- Lets a site pipe with a G2½ thread (ISO 228) be screwed to a pump's flanged outlet. The pipe enters from the side away from the pump.
- Datum is the sealing face toward the pump.
- Pump flange: DN65 PN16, rim 185 mm, raised face 122 mm, four 18 mm holes on a 145 mm circle; its back lies 20 mm behind the raised face.
- Gasket between them: 2 mm when squeezed.
- Bolts are M16 × 60, heads on this part's side, 24 mm across flats; washer and nut take 16 mm at the far end.
- Clean water, 10 bar working and 15 bar test, outdoors or in a damp pump room.
- 3,000 a year.

At the test, 1.5 MPa over the 122 mm face pushes with 17.5 kN, or 4.4 kN a bolt. Cast iron carries that easily and takes a pipe thread well. The blank is sand cast, then turned, threaded and drilled.

The bolt length sets the thickness. Gasket, pump flange, washer and nut use 38 of the 60 mm. The flange is 17 mm thick at the bolts and its raised face adds 2 mm, so 3 mm of bolt stands out of the nut.

A hub 102 mm across and 6 mm high lengthens the threaded bore to 25 mm and leaves 13 mm of iron round it. The corners of the bolt heads clear the hub and the blend at its foot by more than 4 mm. The bore is chamfered at both ends so that the pipe starts easily.

CAD program (CadQuery, mm):

```python
"""Outlet counter flange."""

import cadquery as cq

OUTLET = dict(bore=65, rim=185, circle=145, bolts=4, face=122, gasket=2, raised=2, hub=102, hub_high=6, thread=75.18)
FLANGE_RIM = 17
FLANGE_HOLE = 18


def round_ring(body, radius, height, size):
    """Fillet the circular edge of the given radius at the given height."""
    return body.edges("%CIRCLE").filter(
        lambda e: abs(e.radius() - radius) < 1e-3 and abs(e.Center().z - height) < 1e-3
    ).fillet(size)


port = OUTLET

top = port["raised"] + FLANGE_RIM
mouth, bore = top + port["hub_high"], port["thread"] / 2

flange = (
    cq.Workplane("XZ")
    .polyline([
        (bore + 1, 0), (port["face"] / 2, 0), (port["face"] / 2, port["raised"]), (port["rim"] / 2, port["raised"]),
        (port["rim"] / 2, top), (port["hub"] / 2 + 1, top), (port["hub"] / 2, mouth), (bore + 1, mouth),
        (bore, mouth - 1), (bore, 1),
    ])
    .close()
    .revolve(360, (0, 0, 0), (0, 1, 0))
)
flange = round_ring(flange, port["rim"] / 2, port["raised"], 1)
flange = round_ring(flange, port["rim"] / 2, top, 1.5)
flange = round_ring(flange, port["hub"] / 2 + 1, top, 2)
flange = round_ring(flange, port["hub"] / 2, mouth, 1.5)

result = (
    flange.faces(">Z").workplane(origin=(0, 0, 0))
    .polarArray(port["circle"] / 2, 180 / port["bolts"], 360, port["bolts"])
    .hole(FLANGE_HOLE)
)
```
